The rolling battery cradle of an underwater glider needs a front support, 20 a year, in dry air within a 204 mm hull bore. It mounts on the aft face of a ring with a 174 mm bore and six M4 threads on a 186 mm circle, one of them at the top, and holds a self-aligning bearing of 12 × 32 × 10 mm on the axis, from 6 mm aft to 4 mm forward of that face, under about 85 N. Forward of it, two M3 posts 48 mm apart on the horizontal centre line carry an angle sensor, and two M5 rods, 73 mm from the axis and 8° either side of the bottom, hang 1.6 kg of ballast, in plates that lie on the cover and have a 5.5 mm slot along the rods' circle; 13 wires pass 80 mm above the axis, and leaked water must drain past the bottom, to a leak probe in the bow when the glider dives.

Alignment with the cradle's other bearing matters more than strength at 85 N. A pilot 4 mm long centres the cover in the ring's bore, and it is turned in the same chucking as the bearing's seat.

The plate is 10 mm thick, as wide as the bearing, and thins to a 6 mm flange under the six screws. A 4 mm hub behind it forms a lip that stops the bearing. The 32 mm seat has a slight clearance for retaining compound, so no press force distorts the thin outer ring.

Posts and ballast rods screw into through threads. A 26 mm hole near the top passes the wires, and a 6 mm hole at the bottom drains water through the ballast plates' slot. A level hull keeps water up to 26 mm deep behind it; nose down, all but a small wedge runs through.

Four 38 mm windows remove about 120 g of 6061-T6 that carries little. They are milled after turning, and the cover is anodised with the bearing's seat masked, as the film could use up its clearance.

The part in OpenSCAD (millimetres):

```openscad
// Front cover. z runs forward along the axis from the plate's aft face, which lies 6 mm aft of the ring's face; y is up.

$fn = 96;
eps = 0.5;

RING_BORE_R = 87;
RING_TAP_R = 93;
COVER_R = 100;
COVER_FLANGE = 6;
COVER_T = 10;
COVER_CABLE_Z = 71;
COVER_CABLE_D = 26;
TRIM_ROD_R = 73;
TRIM_ROD_TURN = 8;
CLEARANCE = 4.5;  // M4, ISO 273

RING_TAPS = [for (k = [0:5]) RING_TAP_R * [cos(30 + 60 * k), sin(30 + 60 * k)]];
TRIM_RODS = [for (s = [1, -1]) TRIM_ROD_R * [s * sin(TRIM_ROD_TURN), -cos(TRIM_ROD_TURN)]];
POT_POSTS = [[24, 0], [-24, 0]];
COVER_WINDOWS = [[52, 36], [-52, 36], [58, -22], [-58, -22]];
COVER_WINDOW_D = 38;
LIMBER_HOLE = [[0, -TRIM_ROD_R]];  // for leaked water, which goes on through the slot in the ballast plates
LIMBER_D = 6;
FRONT_HUB = 4;
HUB_R = 20;
HUB_BORE_R = 13.5;
SEAT_R = 16.015;  // seat 32 G7
PILOT_R = RING_BORE_R - 0.04;


module drill(places, d, depth = COVER_T) {
    for (p = places)
        translate([p[0], p[1], -eps])
            cylinder(d = d, h = depth + 2 * eps);
}

module cover_windows() {
    drill(COVER_WINDOWS, COVER_WINDOW_D);
    drill([[0, COVER_CABLE_Z]], COVER_CABLE_D);
}

module blank() {
    rotate_extrude($fn = 360)
        polygon([
            [HUB_BORE_R, -FRONT_HUB],
            [HUB_R - 0.5, -FRONT_HUB], [HUB_R, -FRONT_HUB + 0.5],
            [HUB_R, 0],
            [COVER_R - 0.5, 0], [COVER_R, 0.5],
            [COVER_R, COVER_FLANGE - 0.4], [COVER_R - 0.4, COVER_FLANGE],
            [PILOT_R, COVER_FLANGE],
            [PILOT_R, COVER_T - 0.8], [PILOT_R - 0.8, COVER_T],
            [SEAT_R + 0.5, COVER_T], [SEAT_R, COVER_T - 0.5],
            [SEAT_R, 0],
            [HUB_BORE_R, 0]
        ]);
}

difference() {
    blank();
    cover_windows();
    drill(RING_TAPS, CLEARANCE, COVER_FLANGE);
    drill(POT_POSTS, 3);  // M3
    drill(TRIM_RODS, 5);  // M5
    drill(LIMBER_HOLE, LIMBER_D);
}
```
